Two angular-contact bearings 7006 (30 × 55 × 13) carry a rocker on the robot's elbow. I need the piece that keeps their outer rings apart.

Both sit in one 55 mm bore of the aluminium rocker. The first ring rests on a shoulder with a 48 mm opening. The cap's spigot presses on the second, and its face then lies 31 mm above that shoulder. Four M5 screws of grade 12.9 pull the cap down, with 52 kN together at the very most. Between the inner rings lies a spacer of 38 mm outside diameter, which is ground afterwards to match the width that you deliver. The piece has to slip in by hand after the first bearing. Greased and sealed; 400 a year.

The stack sets the width: 31 − 2 × 13 = 5 mm. The inner spacer is ground to match, so the width needs no fine tolerance, only flat and parallel faces. That allows a plain ring turned from C45 tube, without grinding.

Outside it is 54.8 mm, 0.2 under the bore, so it drops in by hand and the bearings alone find the centre. The bore is 48 mm, like the shoulder under the first bearing, so that bearing's outer ring is held over the same width on both faces. It also stays 5 mm clear of the inner spacer all round.

With 0.5 mm chamfers the sleeve's faces run from 49 to 53.8 mm, but the bearings' outer rings have corners of about 1 mm, so they bear only from 49 to 53 mm, about 320 mm². The full 52 kN gives 162 MPa, well within C45. Blackening protects it in store.

The part in build123d (millimetres):

```python
"""Rocker sleeve."""

from functools import cache
from typing import NamedTuple
from build123d import *

PIPE = 9.73  # ISO 7-1 pipe thread 1/8
PITCH = {3: 0.5, 4: 0.7, 5: 0.8, 6: 1, 8: 1.25, PIPE: 0.907, 10: 1.5, 12: 1.75}
LEAD_IN = 0.5
ROCKER_SLEEVE = 5


class Turned(NamedTuple):
    outside: list
    inside: list = []
    groove: tuple = ()  # diameter, from, to
    thread: tuple = ()  # diameter, pitch, from, to


def stepped(start, *steps, bore=False):
    """A flank through (diameter, up to z) steps, with a lead-in on every edge that stands out."""
    way, flank = 2 * LEAD_IN * (1 if bore else -1), []
    for k, (d, end) in enumerate(steps):
        opens, closes = (d > 0 and (not 0 <= n < len(steps) or (steps[n][0] - d) * way > 1.5) for n in (k - 1, k + 1))
        flank += [(d + way, start), (d, start + LEAD_IN)] if opens else [(d, start)]
        flank += [(d, end - LEAD_IN), (d + way, end)] if closes else [(d, end)]
        start = end
    return flank


SLEEVE = Turned(stepped(0, (54.8, ROCKER_SLEEVE)), stepped(0, (48, ROCKER_SLEEVE), bore=True))


def outline(points):
    """A polygon through (x, y), or (x, y, r) where the corner is rounded."""
    with BuildSketch(mode=Mode.PRIVATE) as sketch:
        with BuildLine():
            Polyline(*[p[:2] for p in points], close=True)
        make_face()
        for x, y, r in (p for p in points if len(p) == 3):
            fillet(sketch.vertices().sort_by_distance((x, y, 0))[0], r)
    return sketch.face()


def turned(profile, on=Plane.XY, mode=Mode.ADD):
    """Revolves a closed profile of (r, z) about the normal of a plane."""
    return revolve(on.location * Plane.XZ.location * outline(profile), Axis(on.origin, on.z_dir), mode=mode)


def solid_of(flank, on=Plane.XY, mode=Mode.ADD):
    """Revolves a flank of (r, z), closed to the axis at both ends."""
    return turned([(0, flank[0][1]), *flank, (0, flank[-1][1])], on, mode)


def ring(bore, d, z0, z1, on=Plane.XY, mode=Mode.ADD):
    return turned([(bore / 2, z0), (d / 2, z0), (d / 2, z1), (bore / 2, z1)], on, mode)


def hole_flank(h):
    r, beyond = h.d / 2, 0.6 * h.through
    if h.kind == "tap" and not h.through:
        core = r - PITCH[h.d] / 2
        bottom = [(core, -h.way), (0.4, -h.way - 0.6 * (core - 0.4))] if h.way else [(core, -h.depth - 2 * PITCH[h.d])]
        return [(r, 0), (r, -h.depth), (core, -h.depth), *bottom]
    if h.kind == "bore":
        return [(r + LEAD_IN, 0), (r, -LEAD_IN), (r, -h.depth - beyond)]
    if h.kind == "countersink":
        return [(h.sunk[0] / 2, 0), (r, r - h.sunk[0] / 2), (r, -h.depth - beyond)]
    if h.sunk[1]:
        return [(h.sunk[0] / 2, 0), (h.sunk[0] / 2, -h.sunk[1]), (r, -h.sunk[1]), (r, -h.depth - beyond)]
    return [(r, 0), (r, -h.depth - beyond)]


def drill(*groups):
    cutters = []
    for h in groups:
        cutter = solid_of(hole_flank(h), mode=Mode.PRIVATE)
        cutters += [h.face.location * Pos(*p) * cutter for p in h.points]
    add(cutters, mode=Mode.SUBTRACT)


def turn(shape, *holes):
    """Adds a turned body with its groove and holes."""
    inside = shape.inside or [(0, shape.outside[0][1]), (0, shape.outside[-1][1])]
    turned([(d / 2, z) for d, z in shape.outside + inside[::-1]])
    if shape.groove:
        ring(shape.groove[0], shape.groove[0] + 5, *shape.groove[1:], mode=Mode.SUBTRACT)
    if holes:
        drill(*holes)


@cache
def make_rocker_sleeve():
    with BuildPart() as sleeve:
        turn(SLEEVE)
    return sleeve.part


result = make_rocker_sleeve()
```
